One motor cover of a washdown robot sends its cables up to the ceiling through a corrugated duct. This part joins cover and duct, and keeps water out.

Datum: the root of the cover's cable collar, on its level axis.

- Collar: plain, 70 mm across, 25 mm long. A capped collar, 78.5 mm across and 37 mm long, stands beside it at 80 mm pitch.
- Duct mouth: 123 mm out and 38 mm up, pointing 52 degrees above level.
- Duct end: a collar 38.4 mm across and 3 mm long, then a groove 35.2 mm across and 2 mm wide.
- A cable seal, 38.4 mm across and 6 mm thick, lies against the duct's end face, on the cover's side.
- It must give a little when cables are pulled, and go on and off by hand without clamps.
- Hot water and detergent. 150 a year.

Fitting by hand without clamps asks for rubber that grips by its own stretch. I mould it in silicone. The cuff's bore is 66.6 mm, so the 70 mm collar stretches it by 5%, and its wall is 4.2 mm for grip.

A straight boot would push back against the duct, so this one is moulded to the 52 degree bend. Three folds with a 2.2 mm wall, down to about 1.4 mm on the flanks inside the bend, let it give. They swell to 90 mm across only beyond the neighbouring cap, where there is room.

The last bend has a radius of 55 mm and its fold a radius of 40, so on the inside the fold closes to 15/55, about a quarter of its pitch. There I fill it with up to 3 mm of extra rubber.

In the neck, two beads of 33.4 mm bore stand 9 mm apart. They shut in the 6 mm cable seal and the duct's 3 mm collar, and the outer bead drops into the duct's groove.

The model, in FreeCAD:

```python
"""Duct boot."""

import math

import FreeCAD as App
import Part
from FreeCAD import Vector

COLLAR_ROOT = 93
COLLAR_END = 118
CAP_D = 75
RUBBER_WALL = 2.2
CUFF_BORE, CUFF_L = 66.6, COLLAR_END - COLLAR_ROOT  # silicone of 70 Shore A, stretched 5% onto the plain collars
BOOT_ROWS = [(26, CUFF_BORE / 2 + RUBBER_WALL), (48, 44.5), (65, 35), (81, 45), (97, 33), (111, 40), (126, 20.4)]  # along, radius
BOOT_L = 139
BRACKET_AT = 128
BRACKET_D = 38.4
BEAD_BORE, BEAD_W = 33.4, 2  # two beads in a boot's neck shut in the cable seal (BRACKET) and the duct's end collar
BOOT_BEND = [(26, 0), (50, 12), (82, 14), (102, 27), (126, 52)]  # along, degrees upward
BOOT_FILL = 3  # rubber fills the last fold this deep on the inside of the bend, where its flanks close up


def boot_station(along, bent):
    """The frame on a boot's centre line: z along it; a bent boot rises toward x."""
    place, done = App.Placement(), 0
    for (s0, a0), (s1, a1) in zip([(0, 0)] + BOOT_BEND, BOOT_BEND if bent else []):
        run = min(along, s1) - s0
        if run > 0:
            if a1 > a0:
                radius = (s1 - s0) / math.radians(a1 - a0)
                turn = App.Rotation(Vector(0, 1, 0), math.degrees(run / radius))
                place = place * App.Placement(Vector(0, 0, 0), turn, Vector(radius, 0, 0))
            else:
                place = place * App.Placement(Vector(0, 0, run), App.Rotation())
            done += run
    return place * App.Placement(Vector(0, 0, along - done), App.Rotation())


def boot_rings(bent, inset=0.0):
    """Sections through the three folds; with the wall as inset, through the room inside."""
    flanks = []
    for (s0, r0), (s1, r1) in zip(BOOT_ROWS, BOOT_ROWS[1:]):
        middle = s0 + (s1 - s0) * (0.6 if r0 > r1 else 0.35)  # crests are rounder than valleys
        flank = Part.BezierCurve()
        flank.setPoles([Vector(s0, r0, 0), Vector(middle, r0, 0), Vector(middle, r1, 0), Vector(s1, r1, 0)])
        flank.increase(5)  # a higher degree gives finer arc lengths
        flanks.append(flank)
    lengths = [flank.length() for flank in flanks]

    # rows at equal arc lengths along the folds
    rows = []
    for k in range(37):
        distance, n = sum(lengths) * k / 36, 0
        while n < len(flanks) - 1 and distance > lengths[n]:
            distance -= lengths[n]
            n += 1
        point, tangent = flanks[n].getD1(flanks[n].parameterAtDistance(distance, 0.0))
        tangent.normalize()
        rows.append(point + tangent.cross(Vector(0, 0, 1)) * inset)

    valley, neck, fill = BOOT_ROWS[-3][0], BOOT_ROWS[-1][0], BOOT_FILL if bent and inset else 0
    half_turn = App.Placement(Vector(0, 0, 0), App.Rotation(Vector(0, 0, 1), 180))
    rings = []
    for p in rows:
        e = fill / 2 * math.sin(math.pi * max(p.x - valley, 0) / (neck - valley))
        wire = Part.Wire(Part.makeCircle(p.y - e))
        wire.Placement = boot_station(p.x, bent) * half_turn * App.Placement(Vector(e, 0, 0), App.Rotation())
        rings.append(wire)
    return rings


def boot_body(bent, inset=0.0, past=0):
    rings = boot_rings(bent, inset)
    folds = Part.makeLoft(rings, True, False, False, 8)
    cuff = Part.Face(rings[0]).extrude(Vector(0, 0, -BOOT_ROWS[0][0] - past))
    neck_axis = boot_station(BOOT_L, bent).Rotation.multVec(Vector(0, 0, 1))
    neck = Part.Face(rings[-1]).extrude(neck_axis * (BOOT_L - BOOT_ROWS[-1][0] + past))
    body = folds.fuse(cuff).fuse(neck).removeSplitter()
    if inset:
        for along, end in ((BRACKET_AT, 0), (BOOT_L, past)):
            bead = ring(BEAD_BORE, BRACKET_D, -BEAD_W, end)
            body = body.cut(bead.transformed(boot_station(along, bent).toMatrix()))
        return body
    return body.fuse(Part.makeCylinder(CAP_D / 2, CUFF_L)).removeSplitter()


def ring(inside, outside, z0, z1):
    base = Vector(0, 0, z0)
    return Part.makeCylinder(outside / 2, z1 - z0, base).cut(Part.makeCylinder(inside / 2, z1 - z0, base))


bent = True

outside, inside = boot_body(bent), boot_body(bent, RUBBER_WALL, 1)

result = outside.cut(inside).removeSplitter()
Part.show(result)
```
